- Holds one leg of a drone's landing skid under a side beam. The same piece should serve all four corners.
- Datum: the beam's centre line, midway between two M5 cross bolts 28 mm apart.
- Beam: 25 mm wide, 50 mm tall. Seen from the side it leans 8.5° one way against the leg's plane at the front, and 22° the other way at the rear.
- Leg: aluminium tube, 32 mm outside, splayed 9.5° outward. Its end is 44 mm from the datum, and an M5 bolt crosses it at 72 mm.
- Hard landing: up to 600 N upward, with 52 N m sideways and 34 N m fore and aft.
- Wet fields, chemicals, daily washing.
- 4,000 needed each year.

One shape for four corners makes 4,000 pieces a year, enough for a die. A380 is cast with one slide for the leg's bore.

The upper end is a fork with 4.5 mm cheeks, 25.2 mm apart, that straddle the beam. Its floor lies 38 mm below the beam's centre. At 22° the beam's lower edge reaches about 35 mm at the fork's side, so both leans clear. The two bolts take the fore-and-aft moment: 34 N m over 28 mm is 1.2 kN each. The cheeks take the sideways one.

A cast bore needs draft, and a tapered hole would hold the tube only at one end. The bore is therefore cast small and machined parallel to 32.1 mm, 56 mm deep, with a chamfered mouth. The leg stands on its floor, so the cross bolt only retains it. Two bosses give that bolt's head and nut flat seats.

The model, in CadQuery:

```python
"""Leg socket. Its bore is parallel, so the leg bears on its whole length."""

import cadquery as cq

BEAM_W = 25
DRAFT = 0.7
LEAD_IN = 0.5
SKID_D = 32
LEG_SPLAY = 9.5
LEG_START, LEG_SOCKET_END, LEG_BOLT, LEG_BOSS, FORK_BOLTS, FORK_PLAY = 44, 100, 72, 20.5, (-14, 14), 0.1
LEG_BORE = SKID_D + 0.1  # as bored for the 32 mm tube
BOLT_HOLE = 5.2


def along_leg(body):
    """Turns a body drawn along z to the splay of the leg."""
    return body.rotate((0, 0, 0), (0, 1, 0), 180 - LEG_SPLAY)


def turned(profile):
    """Points (radius, z) revolved about z."""
    return cq.Workplane("XZ").polyline(profile).close().revolve(360, (0, 0, 0), (0, 1, 0))


# A fork that straddles the beam, over a splayed socket for the leg.
gap = BEAM_W / 2 + FORK_PLAY
fork = (
    cq.Workplane("XZ")
    .polyline([(gap, 22), (gap + 4.5, 22), (gap + 4.5, -26), (26, -41), (-gap - 4.5, -46),
               (-gap - 4.5, 22), (-gap, 22), (-gap, -38), (gap, -38)])
    .close()
    .extrude(21, both=True, taper=DRAFT)
)
fork_sides = (
    cq.Workplane("YZ")
    .polyline([(22, -60), (22, 0), (9, 23), (-9, 23), (-22, 0), (-22, -60)])
    .close()
    .extrude(40, both=True)
)
fork = fork.intersect(fork_sides)

socket = turned([(0, LEG_START - 3), (LEG_BOSS - 1, LEG_START - 2.5), (LEG_BOSS - 1, LEG_SOCKET_END), (0, LEG_SOCKET_END)])
bolt_bosses = (
    cq.Workplane("XZ", origin=(0, -14, LEG_BOLT))
    .circle(14 / 2)
    .extrude(LEG_BOSS - 14, taper=5)
    .mirror("XZ", union=True)
)

# The bore, with the chamfer at its mouth
bore = turned([
    (0, LEG_START),
    (LEG_BORE / 2, LEG_START),
    (LEG_BORE / 2, LEG_SOCKET_END - LEAD_IN),
    (LEG_BORE / 2 + 2 * LEAD_IN, LEG_SOCKET_END + LEAD_IN),
    (0, LEG_SOCKET_END + LEAD_IN),
])
leg_bolt = cq.Workplane("XZ", origin=(0, 0, LEG_BOLT)).circle(BOLT_HOLE / 2).extrude(LEG_BOSS + 1, both=True)
fork_bolts = (
    cq.Workplane("YZ")
    .pushPoints([(0, z) for z in FORK_BOLTS])
    .circle(BOLT_HOLE / 2)
    .extrude(BEAM_W, both=True)
)

result = (
    fork
    .union(along_leg(socket))
    .union(along_leg(bolt_bosses))
    .cut(along_leg(bore))
    .cut(along_leg(leg_bolt))
    .cut(fork_bolts)
)
```
